- Hollow shaft that carries one wrist drive forward through a robot's forearm joint.
- Positions from the elbow axis, along the shaft:
  - driving gear, bore 68, hub 75 outside, at 130–158; no room for a key
  - ball bearings 70 × 90 × 10 at 158–168 and 196–206
  - lip seal for a 75 mm shaft at 206–212
  - at 362–372 it drives a 40-tooth wheel, module 1.5, on an axis 69 mm away
- A second tube, 60 mm outside, turns independently inside it. Between them, at the front: a needle bearing 60 × 68 × 20 at 352–372 and a seal 60 × 68 × 4 at 347–351.
- It enters from the rear through an 85 mm bore.
- Peak torque 13 N m, 920 rpm. Oil behind the lip seal, grease in front.
- Yearly need: 2,000.

Tube, bearings and the second tube leave only thin rings of metal, so the front gear is cut on the tube itself. The 69 mm centre distance gives it 52 teeth. At 81 mm outside it passes the 85 mm bore with 2 mm all round.

The outside rises from the rear: 68 mm for the driving gear, 70 for the bearings, 75 for the seal. Each part slides over the smaller steps to its own seat. Just behind the teeth the tube drops to 74 mm, below the tooth root, so the hob can run out.

The 62 mm bore clears the inner tube by 1 mm. At the front it opens to 68 mm for needle bearing and seal.

Without a key, friction must drive. An interference of 0.08 mm over 28 mm of length holds some 280 N m by calculation, against 13.

Case-hardened 16MnCr5 gives hard teeth and a hard seal track. Seats and track are ground. The teeth are not: the quench can swell the gear by 0.08 mm in diameter and leave it 0.05 mm out of round, so they are hobbed 0.05 mm thinner than drawn.

The part in CadQuery (millimetres):

```python
"""J5 tube."""

import math
import cadquery as cq

LEAD = 0.5  # lead-in chamfer
TIGHT = 0.08  # interference on the shaft's diameter where it alone carries torque
K5, N7 = 0.01, 0.02  # interference of a bearing's seats, on the shaft and in the housing
BACKLASH = 0.02

# J5 tube gear
MODULE, TEETH, GEAR_START, GEAR_END = 1.5, 52, 362, 372
TIP = MODULE * (TEETH + 2)

START = 130
OUTSIDE = [(68 + TIGHT, 158), (70 + K5, 206), (75, 216), (75.5, 345), (74, GEAR_START), (TIP, GEAR_END)]
INSIDE = [(62, 347), (68 - N7, GEAR_END)]


def polar(r, angle):
    return r * math.cos(math.radians(angle)), r * math.sin(math.radians(angle))


def stepped(start, steps, sign):
    """(radius, z) corners along stepped diameters, each edge that stands out by more than 2 * LEAD chamfered; sign is 1 outside, -1 inside."""
    corners, z = [], start
    for k, (d, end) in enumerate(steps):
        before, after = (sign * (d - steps[j][0]) / 2 if 0 <= j < len(steps) else 9 for j in (k - 1, k + 1))
        r = d / 2
        corners += [(r - sign * LEAD, z), (r, z + LEAD)] if before > 2 * LEAD else [(r, z)]
        corners += [(r, end - LEAD), (r - sign * LEAD, end)] if after > 2 * LEAD else [(r, end)]
        z = end
    return corners


def half_tooth(module, teeth, r, backlash=BACKLASH):
    """Half the angle, in degrees, of a 20 degree involute tooth at the radius r."""
    pressure, pitch_r = math.radians(20), module * teeth / 2
    there = math.acos(min(pitch_r * math.cos(pressure) / r, 1))
    thickness = module * (math.pi / 2 - backlash)
    return math.degrees(thickness / 2 / pitch_r + math.tan(pressure) - pressure - math.tan(there) + there)


def tooth_gaps():
    """What the hob takes out of a blank; one tooth points along x."""
    outer = TIP / 2 + 0.05
    root = TIP / 2 - 2.25 * MODULE
    middle = (root + outer) / 2

    def at(r, side, tooth):
        return polar(r, 360 * tooth / TEETH + side * half_tooth(MODULE, TEETH, r))

    gaps = cq.Workplane("XY", origin=(0, 0, GEAR_START)).circle(outer + 1).moveTo(*at(root, -1, 0))
    for k in range(TEETH):
        if k:
            gaps = gaps.lineTo(*at(root, -1, k))
        gaps = (
            gaps.threePointArc(at(middle, -1, k), at(outer, -1, k))
            .lineTo(*at(outer, 1, k))
            .threePointArc(at(middle, 1, k), at(root, 1, k))
        )
    return gaps.close().extrude(GEAR_END - GEAR_START)


profile = stepped(START, OUTSIDE, 1) + stepped(START, INSIDE, -1)[::-1]

result = (
    cq.Workplane("XZ")
    .polyline(profile)
    .close()
    .revolve(360, (0, 0), (0, 1))
    .cut(tooth_gaps())
)
```
